- Job: the sliding half of a telescopic drive shaft, with a cross joint at its outer end.
- Datum: the joint centre, shaft pushed in.
- Bearing cups: 27.00 mm across, outer faces 37.3 mm each side, behind graded circlips 1.1 to 1.5 mm thick. The cross, 66.2 mm over its trunnions, must tilt in first. The opposite fork swings 20 degrees every way.
- Sleeve: mouth at 77 mm; wiper lip 35.35 mm just inside; guide 36 H8 from 84.5 to 117 mm; female teeth from 177 to 275 mm, where a plug closes the bore. Teeth: module 1.25, 26 spaces, 25 degrees, 30 mm inside. One space, at right angles to the cups, is uncut.
- The teeth end in a 45 degree cone, which must stop the inward travel.
- Motion: 40 mm outward under load.
- Load: 950 Nm for a short time, 346 Nm bending.
- Greased, muddy; 10,000 a year.

A shank that fits inside 30 mm female teeth has to be slim. At the 29 mm hob relief, 950 Nm gives 198 MPa shear, or 344 equivalent. That suits tempered 42CrMo4 at 750 yield and would use 80 percent of C45's 430. Fork and shank are one forging, so no weld lies between them.

The male teeth are 35 mm over their tips, so they pass inside the wiper's lip. They keep 53.5 mm engaged at full stroke. One is milled off in line with the uncut space, so the shaft enters in one position only. They are hobbed in time with the eyes.

The 35.95 mm land reaches 171 mm from the joint, long enough to fill the guide over all 40 mm. A 4 mm taper in front opens the lip. Ahead of the taper a 45 degree cone meets the sleeve's teeth and stops the slide. The shank is induction hardened and the land ground.

The eyes are bored to 26.97 mm, and their noses are relieved inside to let the cross tilt in.

The model, in FreeCAD:

```python
"""Yoke shaft."""

import FreeCAD as App
import Part
from FreeCAD import Vector
from math import acos, cos, pi, radians, sin, sqrt, tan

EYE_D, EYE_FACE, EYE_INSIDE, EYE_RIM = 39, 41, 24, 0.8
CUP_D = 27
EYE_BORE, EYE_CHAMFER = CUP_D - 0.03, 0.5  # 27 P7, tight on the cups of the standard cross
GROOVE_D, GROOVE_WIDTH = 28.4, 1.6  # takes the thickest of the graded circlips
JAW_ANGLE = 4  # the jaws open toward their tips
NOSE_FROM, NOSE_TO, NOSE_RELIEF, NOSE_R = -2, -12, 5.5, 6  # inside each eye's nose, so that the cross tilts in
DRAFT, EDGE_R = 5, 1.5
ARM_R, ARM_WIDTH, ARM_EDGE_R, HUB_BLEND = 38.5, 37, 3, 6
NECK_D, NECK_END, NECK_CHAMFER, NECK_GAP = 42, 76, 1, 1
MOUTH_AT = NECK_END + NECK_GAP
SLIP_FORK = dict(hub_d=NECK_D, hub_at=49, hub_end=NECK_END, bend_at=19, width=53, throat=30, throat_r=12, flare=7)
MODULE, TEETH, PRESSURE_ANGLE, BACKLASH = 1.25, 26, 25, 0.08
PITCH_D = MODULE * TEETH
SPLINE_TIP, SPLINE_ROOT = PITCH_D + 2 * MODULE, PITCH_D - 2.5 * MODULE
RELIEF_D, RELIEF_R, RELIEF_RAMP = 29, 2, 4  # run-out for the hob
MASTER_WIDTH, MASTER_FLOOR = 4, RELIEF_D / 2 + 0.1  # one tooth is milled off and its space left uncut, so the halves only join in phase
SPLINE_START, SHANK, SPLINE_CHAMFER = 135, 195, 1.5
GUIDE_D = 36
LAND_D, LAND_LENGTH, LAND_R = GUIDE_D - 0.05, 94, 0.8  # fills the guide over the whole stroke
LAND_LEAD_D, LAND_LEAD = 34, 4  # opens the wiper's lip
STOP_CONE = LAND_LENGTH + LAND_LEAD + LAND_LEAD_D / 2  # pushed together, the shank and the sleeve's teeth meet on this 45 degree cone
SPAN = 74.6  # over the cups
CLIP = 1.3
GROOVE_AT = SPAN / 2 + CLIP - GROOVE_WIDTH  # the circlip bears on the groove's outer wall
SLOPE = tan(radians(DRAFT))
SPLINE_BLANK = [(SHANK, SPLINE_TIP / 2 - SPLINE_CHAMFER), (SHANK - SPLINE_CHAMFER, SPLINE_TIP / 2)]
RELIEF = [(SPLINE_START + RELIEF_RAMP, SPLINE_TIP / 2), (SPLINE_START, RELIEF_D / 2), *[(STOP_CONE - d / 2, d / 2) for d in (RELIEF_D, LAND_LEAD_D)],
          (LAND_LENGTH, LAND_D / 2)]


def rounded(corners, rounds, y=0):
    """A closed polygon through (x, z) in the plane at y; rounds: {corner: radius}."""
    points = [Vector(x, y, z) for x, z in corners]
    bends = []
    for corner, before, point, after in zip(corners, points[-1:] + points[:-1], points, points[1:] + points[:1]):
        radius = rounds.get(corner, 0)
        if radius:
            back, ahead = (before - point).normalize(), (after - point).normalize()
            half = back.getAngle(ahead) / 2
            middle = point + (back + ahead).normalize() * (radius / sin(half) - radius)
            bends.append([point + back * (radius / tan(half)), middle, point + ahead * (radius / tan(half))])
        else:
            bends.append([point])
    edges = []
    for bend, following in zip(bends, bends[1:] + bends[:1]):
        if len(bend) == 3:
            edges.append(Part.Arc(*bend).toShape())
        edges.append(Part.LineSegment(bend[-1], following[0]).toShape())
    return Part.Wire(edges)


def turned(profile, axis=Vector(0, 0, 1), rounds=()):
    """A solid of revolution through (r, z) about Z or (x, r) about X; rounds: (point, radius)."""
    return Part.Face(rounded(profile, dict(rounds))).revolve(Vector(0, 0, 0), axis, 360)


def eye_bores():
    """What is cut from both eyes of a yoke: the seat of the cup and the groove of its circlip."""
    r, groove = EYE_BORE / 2, GROOVE_AT
    bore = turned([(0, 0), (r, 0), (r, groove), (GROOVE_D / 2, groove), (GROOVE_D / 2, groove + GROOVE_WIDTH), (r, groove + GROOVE_WIDTH),
                   (r, EYE_FACE - EYE_CHAMFER), (r + EYE_CHAMFER, EYE_FACE), (0, EYE_FACE)])
    return bore.fuse(bore.mirror(Vector(0, 0, 0), Vector(0, 0, 1)))


def jaws(floor, radius, inside, y):
    """The room between the arms of a yoke, seen from the side."""
    opening = tan(radians(JAW_ANGLE))
    jaw = [(x, inside - x * opening + relief) for x, relief in ((-EYE_D, NOSE_RELIEF), (NOSE_TO, NOSE_RELIEF), (NOSE_FROM, 0), (floor, 0))]
    outline = [*[(x, -z) for x, z in jaw], *jaw[::-1]]
    rounds = {(x, z): radius if x == floor else NOSE_R for x, z in outline if x > -EYE_D}
    return rounded(outline, rounds, y)


def cheek_edges(part):
    """The edges of the flat cheeks on both sides of a yoke."""
    flats = [f for f in part.Faces if isinstance(f.Surface, Part.Plane)]
    flats.sort(key=lambda f: f.CenterOfMass.y)
    return flats[0].Edges + flats[-1].Edges


def fork(hub_d, hub_at, hub_end, bend_at, width, throat, throat_r, flare):
    """An inner yoke as forged, from its eyes to the end of its hub; the parting is the plane y = 0."""
    def gap(inside, radius):
        middle = jaws(throat, radius, inside, 0)
        side = jaws(throat + ARM_R * tan(radians(flare)), radius, inside + ARM_R * SLOPE, -ARM_R)
        room = Part.makeLoft([middle, side], True)
        return room.fuse(room.mirror(Vector(0, 0, 0), Vector(0, 1, 0)))

    eyes = Part.makeCylinder(EYE_D / 2, 2 * EYE_FACE, Vector(0, 0, -EYE_FACE))
    eyes = eyes.makeChamfer(EYE_RIM, [e for e in eyes.Edges if isinstance(e.Curve, Part.Circle)])
    eyes = eyes.cut(gap(EYE_INSIDE, EDGE_R))
    barrels = [f for f in eyes.Faces if isinstance(f.Surface, Part.Cylinder)]
    eyes = eyes.makeFillet(EDGE_R, [e for f in barrels for e in f.Edges if abs(e.CenterOfMass.y) > 1])

    # the arm bends down to the hub on one arc and runs into it on another
    hub_r = hub_d / 2
    drop = ARM_R - hub_r
    bend_r = ((hub_at - bend_at) ** 2 + drop ** 2) / (2 * drop)
    bend = Vector(bend_at, ARM_R - bend_r, 0)
    blend_y = hub_r + HUB_BLEND
    blend = Vector(bend_at + sqrt((bend_r + HUB_BLEND) ** 2 - (blend_y - bend.y) ** 2), blend_y, 0)
    toward = (blend - bend).normalize()
    meet = bend + toward * bend_r
    bend_middle = bend + (Vector(0, 1, 0) + toward).normalize() * bend_r
    blend_middle = blend + (Vector(0, -1, 0) - toward).normalize() * HUB_BLEND
    arm_end, hub_start = Vector(bend_at, ARM_R, 0), Vector(blend.x, hub_r, 0)
    straight = Part.makePolygon([
        hub_start,
        Vector(hub_end, hub_r, 0),
        Vector(hub_end, 0, 0),
        Vector(0, 0, 0),
        Vector(0, ARM_R, 0),
        arm_end,
    ])
    section = Part.Wire([
        *straight.Edges,
        Part.Arc(arm_end, bend_middle, meet).toShape(),
        Part.Arc(meet, blend_middle, hub_start).toShape(),
    ])
    corners = [(0, -ARM_WIDTH / 2), (hub_end, -width / 2), (hub_end, width / 2), (0, ARM_WIDTH / 2)]
    plan = Part.makePolygon([Vector(x, y, -EYE_FACE) for x, y in [*corners, corners[0]]])
    plan = Part.Face(plan).extrude(Vector(0, 0, 2 * EYE_FACE))
    part = Part.Face(section).revolve(Vector(0, 0, 0), Vector(1, 0, 0), 360).common(plan)
    part = part.makeFillet(ARM_EDGE_R, [e for e in cheek_edges(part) if e.CenterOfMass.x > 1])
    part = part.cut(gap(EYE_INSIDE + 0.5, throat_r))
    # the rim of the throat on both cheeks
    rim = [
        e for e in cheek_edges(part)
        if e.BoundBox.XMax < throat + 5 and e.BoundBox.ZMin > -EYE_INSIDE - 4 and e.BoundBox.ZMax < EYE_INSIDE + 4
    ]
    part = part.makeFillet(EDGE_R, rim)
    return part.fuse(eyes)


def spline_flanks(root_d, tip_d, thickness):
    """Root, middle and tip of each involute flank, in order round the spline; thickness is the tooth's on the pitch circle. Tooth 0 is the master."""
    base_d = PITCH_D * cos(radians(PRESSURE_ANGLE))
    involute = lambda d: tan(acos(base_d / d)) - acos(base_d / d)
    half = lambda d: thickness / PITCH_D + involute(PITCH_D) - involute(max(d, base_d))
    rise = (root_d, (root_d + tip_d) / 2, tip_d)
    polar = lambda d, angle: (d / 2 * cos(angle), d / 2 * sin(angle))
    return [[polar(d, 2 * pi * k / TEETH + side * half(d)) for d in rise[::-side]] for k in range(TEETH) for side in (-1, 1)]


def spline(flanks):
    """The outline of the spline, in the plane x = 0."""
    flanks = [[Vector(0, y, z) for y, z in flank] for flank in flanks]
    edges = []
    for flank, following in zip(flanks, flanks[1:] + flanks[:1]):
        start, end = flank[-1], following[0]
        edges.append(Part.Arc(*flank).toShape())
        edges.append(Part.Arc(start, (start + end).normalize() * start.Length, end).toShape())
    return Part.Wire(edges)


root = [(-NECK_GAP, LAND_D / 2), (-NECK_GAP, LAND_D / 2 + 2 * LAND_R), (-NECK_GAP - 1, 0)]
shank = turned([(SHANK, 0), *SPLINE_BLANK, *RELIEF, *root], Vector(1, 0, 0), [(RELIEF[1], RELIEF_R), (RELIEF[2], RELIEF_R), (root[0], LAND_R)])
teeth = Part.Face(spline(spline_flanks(SPLINE_ROOT, SPLINE_TIP + 0.2, MODULE * pi / 2 - BACKLASH))).extrude(Vector(SHANK, 0, 0))
spaces = Part.makeCylinder(NECK_D / 2, SHANK, Vector(0, 0, 0), Vector(1, 0, 0)).cut(teeth)
spaces.translate(Vector(SPLINE_START - RELIEF_R, 0, 0))
master = Part.makeBox(SHANK, MASTER_WIDTH, MASTER_WIDTH, Vector(SPLINE_START - RELIEF_R, MASTER_FLOOR, -MASTER_WIDTH / 2))
shank = shank.cut(spaces).cut(master)
shank.translate(Vector(MOUTH_AT, 0, 0))

part = fork(**SLIP_FORK)
neck_face = max(part.Faces, key=lambda f: f.CenterOfMass.x)
part = part.makeChamfer(NECK_CHAMFER, neck_face.Edges)
part = part.fuse(shank).removeSplitter().cut(eye_bores())

result = part
Part.show(result)
```
